A servo motor's encoder cable plugs in here. The socket sits on a flat pedestal, 19 x 15 mm, with a window 12.6 x 3.4 mm in its middle, widened to 5.2 over the central 8.8, over foam 1.2 mm thick that should be squeezed to 0.8. From the window's centre, two M1.6 screws with 3.2 mm heads hold it at (6.4, −4.2) and (−6.4, 4.2). The plug has six contacts at 2 mm pitch along the long axis, for round pins of 0.8 mm, and two M2 screws at (6.2, 3.6) and (−6.2, −3.6), which are undone often enough to need brass threads, 3 mm across and 3 long. It must go in one way only. The socket may stand 12 mm above the pedestal. The assembled joint should keep out water jets, and 100,000 are made a year.

Six insulated pins, a keyed shape and two threads in so small a space suit one moulding. PBT with 30% glass stays stiff round pins and inserts, and in a V-0 grade it is flame-retardant. The mould parts under the base plate and needs no slide.

The plate is 18.4 x 14.4 x 1 mm. Under it, two collars 0.8 mm high round the screws stop the foam at its right squeeze, and a tapered block with about 0.2 mm of play a side centres the socket in the window.

The shroud rises to 6.4 mm. It is cut back at two opposite corners to clear the screw heads, and by different amounts, so it isn't symmetrical and refuses a reversed plug. The other two corners hold the brass inserts in 2.7 mm holes, with 0.8 mm of wall outside. Those holes are 4 mm deep, which leaves room for displaced plastic. They are 0.3 mm narrower than the inserts, so that the knurls bite as they are melted in. With holes only 0.04 mm narrower, the moulding's tolerance could use up the grip, and an insert could turn or pull out. The pin holes are 0.86 mm, so a film of epoxy seals each pin.

CAD program (CadQuery, mm):

```python
"""Encoder socket. The origin lies over the window's centre, on the plate's underside, 0.8 above the pedestal."""

import math
import cadquery as cq

DRAFT_IN = 3
DRAFT_RESIN = 0.5
INSERT_GRIP = 0.3  # the holes are narrower than the inserts by this, for the knurls to bite
GLUE = 0.03
PINS = 6
SIGNAL_PITCH = 2
PIN_D = 0.8
GASKET_GAP = 0.8
SOCKET_STOP = 3
PEDESTAL_L = 19
PEDESTAL_W = 15
PEDESTAL_R = 2.2
WINDOW_L = 12.6
WINDOW_W = 3.4
WINDOW_R = 1.5
SOCKET_L, SOCKET_W, SOCKET_H, SOCKET_BASE, SOCKET_RIM = 16.8, 11.6, 6.4, 1, 0.3
SOCKET_SCREW = (6.4, -4.2)
INSERT_XY, INSERT_D, INSERT_L = (6.2, 3.6), 3, 3


def tan(angle):
    return math.tan(math.radians(angle))


def outline(corners, z):
    """A wire at height z through corners (x, y, radius)."""
    points = [cq.Vector(x, y, z) for x, y, _ in corners]
    face = cq.Face.makeFromWires(cq.Wire.makePolygon(points, close=True))
    for point, (_, _, radius) in zip(points, corners):
        corner = min(face.Vertices(), key=lambda v: (v.Center() - point).Length)
        face = face.fillet2D(radius, [corner])
    return face.outerWire()


def drafted(corners, start, end, draft):
    """A prism on corners that run anticlockwise, from z = start to z = end, whose walls lean in by the draft."""
    inset, smaller = abs(end - start) * tan(draft), []
    for k, (x, y, radius) in enumerate(corners):
        here = cq.Vector(x, y)
        come = (here - cq.Vector(*corners[k - 1][:2])).normalized()
        go = (cq.Vector(*corners[(k + 1) % len(corners)][:2]) - here).normalized()
        moved = here + cq.Vector(0, 0, 1).cross(come + go) * (inset / (1 + come.dot(go)))
        smaller.append((moved.x, moved.y, radius - inset * math.copysign(1, come.cross(go).z)))
    return cq.Workplane(obj=cq.Solid.makeLoft([outline(corners, start), outline(smaller, end)], True))


def pin_places(pitch):
    return [(k - (PINS - 1) / 2) * pitch for k in range(PINS)]


def socket_screws():
    return [SOCKET_SCREW, (-SOCKET_SCREW[0], -SOCKET_SCREW[1])]


def socket_inserts():
    return [INSERT_XY, (-INSERT_XY[0], -INSERT_XY[1])]


x, y, block, neck, wall = SOCKET_L / 2, SOCKET_W / 2, 4, 2.3, 1  # the front wall stands back, to key the plug
shroud = [(-x, -y, 0.8), (-block, -y, 0.3), (-block, -neck - wall, 0.3), (block + 0.6, -neck - wall, 0.4), (block + 0.6, -neck, 0.3), (x, -neck, 0.3),
          (x, y, 0.8), (-block, y, 0.5), (-block, neck, 1), (-x, neck, 0.5)]
end, slot = x - 1.6, neck - wall
well = [(-end, -slot), (wall - block, -slot), (wall - block, -neck), (block - 0.4, -neck), (block - 0.4, -slot), (end, -slot),
        (end, slot), (block - 0.4, slot), (block - 0.4, y - 1.3), (wall - block, y - 1.3), (wall - block, slot), (-end, slot)]
plug_x, plug_y = (WINDOW_L - 0.3) / 2, (WINDOW_W - 0.3) / 2
plug = [(-plug_x, -plug_y), (plug_x, -plug_y), (plug_x, plug_y), (-plug_x, plug_y)]

socket = (
    cq.Workplane("XY")
    .box(PEDESTAL_L - 2 * SOCKET_RIM, PEDESTAL_W - 2 * SOCKET_RIM, SOCKET_BASE, centered=(True, True, False))
    .edges("|Z")
    .fillet(PEDESTAL_R - SOCKET_RIM)
    .faces(">Z")
    .edges()
    .fillet(0.3)
    .union(drafted(shroud, SOCKET_BASE, SOCKET_H, DRAFT_RESIN))
    .cut(drafted([(*c, 0.3) for c in well], SOCKET_H, SOCKET_BASE, DRAFT_RESIN))
)

# centres it in the pedestal's window
socket = socket.union(drafted([(*c, WINDOW_R - 0.1) for c in plug], 0, -SOCKET_BASE - 0.5, DRAFT_IN))

stops = cq.Workplane("XY").pushPoints(socket_screws()).circle(SOCKET_STOP / 2).extrude(-GASKET_GAP)
socket = socket.union(stops)

top = cq.Workplane("XY", origin=(0, 0, SOCKET_H))
socket = (
    socket.copyWorkplane(top)
    .pushPoints([(px, 0) for px in pin_places(SIGNAL_PITCH)])
    .hole(PIN_D + 2 * GLUE)
    .copyWorkplane(top)
    .pushPoints(socket_screws())
    .hole(1.8)
    .copyWorkplane(top)
    .pushPoints(socket_inserts())
    .hole(INSERT_D - INSERT_GRIP, INSERT_L + 1)
)

result = socket
```
